Design the long segment of a prosthetic thumb, between its base hinge and its end hinge. Datum: centre of the base pin; x toward the tip, z toward the back.
- Base hinge, 0 to 90°: a fork 13.6 mm wide with a 3 mm pin. A plastic bush, 4.54 mm outside and 13 mm long, must sit fast in this segment and turn on the pin.
- A return spring lies round that bush: 9.3 mm wide, 4.55 mm outside radius.
- End hinge, 0 to 70°: a 3 mm pin held at x = 45.5, for a tongue 13 mm wide.
- Both neighbours are rounded to 4.5 mm radius about their pins. With the thumb straight, their back shoulders stand at x = 4 and x = 47.5; their palm-side bevels take half of each bend.
- Spring legs from both hinges press up under a 2 mm cross pin at x = 22.75.
- Tendon: 1 mm, pull 150 N, bend radius at least 5 mm, on bonded steel shoes 0.5 mm thick and 3.2 mm wide, curved to 4.5 mm outside radius over 66°. It enters on the centreline 5.2 mm below the base pin and leaves at y = −2.4, 1.8 mm below the end pin.
- At most 20 mm wide and 20 mm deep.
- Volume: 10 a year.

The tendon has to change lanes here. At the base the wide spring fills the tongue, so the tendon passes beneath it on the centreline. At the end it runs beside the spring. The channel therefore slants 2.4 mm sideways and rises 3.4 mm along the segment. A long drill could make its straight run, but not the curved, undercut slots for the shoes. Powder printing in PA12 builds both, with the channel open to the palm side at both ends.

The spring's 9.6 mm pocket leaves two lugs of 1.7 mm. On a bare 3 mm pin they would bear about 15 MPa and wear. The bush, pressed into a 4.49 mm hole, lowers this to 150 / (4.54 × 3.4) = 9.7 MPa and takes the sliding.

The body is 18 mm wide and swells to 18 mm deep at the middle. Back shoulders and palm-side bevels limit both hinges. Each end of the channel has a curved slot for a shoe, and a 9.6 mm wide slot under the back groove takes both springs' legs beneath one cross pin.

The model, in FreeCAD:

```python
"""Thumb phalanx."""

import FreeCAD as App
import Part
from FreeCAD import Vector
from math import atan2, cos, radians, sin, sqrt, tan

LEAD_IN = 0.3
X, Y, Z = Vector(1, 0, 0), Vector(0, 1, 0), Vector(0, 0, 1)
TENDON_D = 1


class Knuckle:
    """A digit's hinge: how far it bends, how far under the pin its tendon runs, where its shoulder stands, how far behind and ahead of the pin the tendon's guides lie, and how far round them their shoes reach."""

    def __init__(self, bend, arm, lip, guide, reach):
        self.bend = bend
        self.arm = arm
        self.lip = lip
        self.guide = guide
        self.reach = reach

    @property
    def slope(self):
        return tan(radians(self.bend / 2))


FINGER_W, FINGER_H, FINGER_R, CROWN = 18, 16, 4, 0.4
BASE_HINGE, END_HINGE = Knuckle(90, 5.2, 4, 10.2, 43), Knuckle(70, 1.8, 2, 6.6, 50)
HINGE_R, TONGUE_W, HINGE_PLAY = 4.5, 13, 0.3
PIN_D = 3
PIN_GRIP = 0.05
CROSS_PIN = (2, 16)
HINGE_BUSH = (4.54, 3.1)  # through both lugs of each base hinge, which then bear 10 MPa at a pull of 150 N
GROOVE_W, GROOVE_FLOOR = 4.2, 4.2
TENDON_R, TENDON_WAY, TENDON_LANE = 5, (1.6, 1.5), -2.4  # the tendon bends at this radius only, and passes beside the outer springs
SHOE_T = 0.5
SHOE_W = 3.2
SHOE_ARC = 66
SHOE_PLAY = 0.2
FLOOR_GAP = 0.35
COIL_OUT = 4.55
COIL_ROOM = 4.8
LEG_SLOT = (3.2, 4.8)
CROSS_PIN_Z = COIL_OUT + CROSS_PIN[0] / 2
THUMB_L = (45.5, 26.5)
THUMB_CROWN = 1


def slab(xs, ys, zs):
    size = [abs(b - a) for a, b in (xs, ys, zs)]
    return Part.makeBox(*size, Vector(min(xs), min(ys), min(zs)))


def both(half):
    return -half, half


def section(x, width, top, bottom, r):
    y, s = width / 2, r * (1 - sqrt(0.5))
    sides = [
        (Vector(x, -y + r, bottom), Vector(x, y - r, bottom)),
        (Vector(x, y, bottom + r), Vector(x, y, top - r)),
        (Vector(x, y - r, top), Vector(x, -y + r, top)),
        (Vector(x, -y, top - r), Vector(x, -y, bottom + r)),
    ]
    middles = [
        Vector(x, y - s, bottom + s),
        Vector(x, y - s, top - s),
        Vector(x, -y + s, top - s),
        Vector(x, -y + s, bottom + s),
    ]
    edges = []
    for k in range(4):
        edges.append(Part.LineSegment(*sides[k]).toShape())
        edges.append(Part.Arc(sides[k][1], middles[k], sides[(k + 1) % 4][0]).toShape())
    return Part.Wire(edges)


def hinge_relief(x, hinge, way):
    """What lies beyond a hinge: a shoulder on the back stops it straight, a bevel on the palm side stops it bent."""
    far = FINGER_H
    corners = [
        (x + hinge.lip, far),
        (x + hinge.lip, 0),
        (x - way * 0.1, 0),
        (x - way * (far * hinge.slope + 0.1), -far),
        (x + way * far, -far),
        (x + way * far, far),
        (x + hinge.lip, far),
    ]
    profile = Part.Face(Part.makePolygon([Vector(u, -FINGER_W, v) for u, v in corners]))
    relief = profile.extrude(Y * (2 * FINGER_W))
    return relief.cut(Part.makeCylinder(HINGE_R, 2 * FINGER_W, Vector(x, -FINGER_W, 0), Y))


def cut_socket(part, x, y0, y1, way):
    """Room between y0 and y1 for the other piece's round end."""
    r = HINGE_R + HINGE_PLAY
    part = part.cut(Part.makeCylinder(r, y1 - y0, Vector(x, y0, 0), Y))
    return part.cut(slab((x, x + way * r), (y0, y1), both(r)))


GUIDE_D = 2 * TENDON_R - TENDON_D
SHOE_R = GUIDE_D / 2 - SHOE_T


def cut_shoe_slot(part, tendon, hinge, out):
    """A shoe is slid round into its slot as far as it goes, and bonded; its edges lie in the channel's walls."""
    centre = tendon - Z * TENDON_R
    middle = out * (hinge.reach - SHOE_ARC / 2)
    angle = radians(middle - out * SHOE_ARC / 2)
    radial = Vector(sin(angle), 0, cos(angle))
    half = (SHOE_W + SHOE_PLAY) / 2
    inner, outer = SHOE_R, SHOE_R + SHOE_T + SHOE_PLAY
    corners = [(inner, -half), (outer, -half), (outer, half), (inner, half), (inner, -half)]
    profile = Part.Face(Part.makePolygon([centre + radial * r + Y * y for r, y in corners]))
    return part.cut(profile.revolve(centre, Y * out, 1.5 * SHOE_ARC))


def cut_tongue(part, hinge):
    part = part.cut(hinge_relief(0, hinge, -1))
    for y0, y1 in ((-FINGER_W, -TONGUE_W / 2), both(COIL_ROOM), (TONGUE_W / 2, FINGER_W)):
        part = cut_socket(part, 0, y0, y1, -1)
    return part


def cut_fork(part, x, hinge):
    part = part.cut(hinge_relief(x, hinge, 1))
    return cut_socket(part, x, *both(TONGUE_W / 2 + HINGE_PLAY), 1)


def cut_channel(part, pin, start, end, past=FINGER_H):
    """The floor rounds off beyond start and end, and the channel opens there to the palm side."""
    a = Vector(start.x, -FINGER_W, start.z - TENDON_R)
    b = Vector(end.x, -FINGER_W, end.z - TENDON_R)
    roof = GUIDE_D / 2 + TENDON_WAY[1]
    slope = atan2(b.z - a.z, b.x - a.x)
    early, first, last = roof * tan(slope / 2), pin.x - HINGE_R - 1, end.x + past
    along, up = Vector(cos(slope), 0, sin(slope)), Vector(-sin(slope), 0, cos(slope))

    # side view, its roof rounded where it starts to rise
    corner = Vector(a.x - early, -FINGER_W, a.z + roof)
    tangent = TENDON_R * tan(slope / 2)
    bend_start, bend_end = corner - X * tangent, corner + along * tangent
    bend_middle = bend_start + Z * TENDON_R + Vector(sin(slope / 2), 0, -cos(slope / 2)) * TENDON_R
    lines = Part.makePolygon([
        bend_start,
        Vector(first, -FINGER_W, a.z + roof),
        Vector(first, -FINGER_W, a.z),
        a,
        b,
        Vector(last, -FINGER_W, b.z),
        Vector(last, -FINGER_W, b.z + roof),
        Vector(b.x - early, -FINGER_W, b.z + roof),
        bend_end,
    ])
    bend = Part.Arc(bend_end, bend_middle, bend_start).toShape()
    side = Part.Face(Part.Wire(lines.Edges + [bend])).extrude(Y * (2 * FINGER_W))

    r = GUIDE_D / 2 - FLOOR_GAP
    floor = Part.Wire([
        Part.LineSegment(a + up * r, b + up * r).toShape(),
        Part.Arc(b + up * r, b + along * r, b - up * r).toShape(),
        Part.LineSegment(b - up * r, a - up * r).toShape(),
        Part.Arc(a - up * r, a - along * r, a + up * r).toShape(),
    ])
    side = side.cut(Part.Face(floor).extrude(Y * (2 * FINGER_W)))

    # the tendon's way in plan
    path = [(first, pin.y), (pin.x, pin.y), (end.x, end.y), (last, end.y)]
    edges = [[Vector(x, y + half, -FINGER_H) for x, y in path] for half in both(TENDON_WAY[0] / 2)]
    plan = Part.Face(Part.makePolygon(edges[0] + edges[1][::-1] + edges[0][:1]))
    return part.cut(side.common(plan.extrude(Z * (2 * FINGER_H))))


def cut_back(part, start, end, legs_end):
    """The groove along the back, and under it the slot in which the springs' legs lie."""
    part = part.cut(slab((start, end), both(GROOVE_W / 2), (GROOVE_FLOOR, FINGER_H)))
    return part.cut(slab((start, legs_end), both(COIL_ROOM), LEG_SLOT))


def drill_tight_hole(part, x, z, pin, width=FINGER_W):
    d = round(pin - PIN_GRIP, 2)
    at = Vector(x, width / 2, z)
    part = part.cut(Part.makeCylinder(d / 2, width, at, -Y))
    return part.cut(Part.makeCone(d / 2 + LEAD_IN, d / 2, LEAD_IN, at, -Y))


crown = THUMB_CROWN
half, length = FINGER_H / 2, THUMB_L[0]

# The tendon at the hinge, and at both ends of the channel's flat floor.
pin = Vector(0, 0, -BASE_HINGE.arm)
leaves = Vector(length - END_HINGE.guide, TENDON_LANE, -END_HINGE.arm)
start = Vector(BASE_HINGE.guide, TENDON_LANE * BASE_HINGE.guide / leaves.x, pin.z)

sections = [
    section(x, FINGER_W, half + rise, -half - rise, FINGER_R)
    for x, rise in ((-HINGE_R - 1, -CROWN), (length / 2, crown), (length + HINGE_R + 1, -CROWN))
]
phalanx = Part.makeLoft(sections, True, False, False, 8)
phalanx = cut_tongue(phalanx, BASE_HINGE)
phalanx = cut_fork(phalanx, length, END_HINGE)
phalanx = cut_back(phalanx, 0, length + HINGE_R, length)
phalanx = cut_channel(phalanx, pin, start, leaves)
phalanx = cut_shoe_slot(phalanx, start, BASE_HINGE, -1)
phalanx = cut_shoe_slot(phalanx, leaves, END_HINGE, 1)
phalanx = drill_tight_hole(phalanx, 0, 0, HINGE_BUSH[0], TONGUE_W)
phalanx = drill_tight_hole(phalanx, length, 0, PIN_D)
phalanx = drill_tight_hole(phalanx, length / 2, CROSS_PIN_Z, CROSS_PIN[0])

result = phalanx.removeSplitter()
Part.show(result)
```
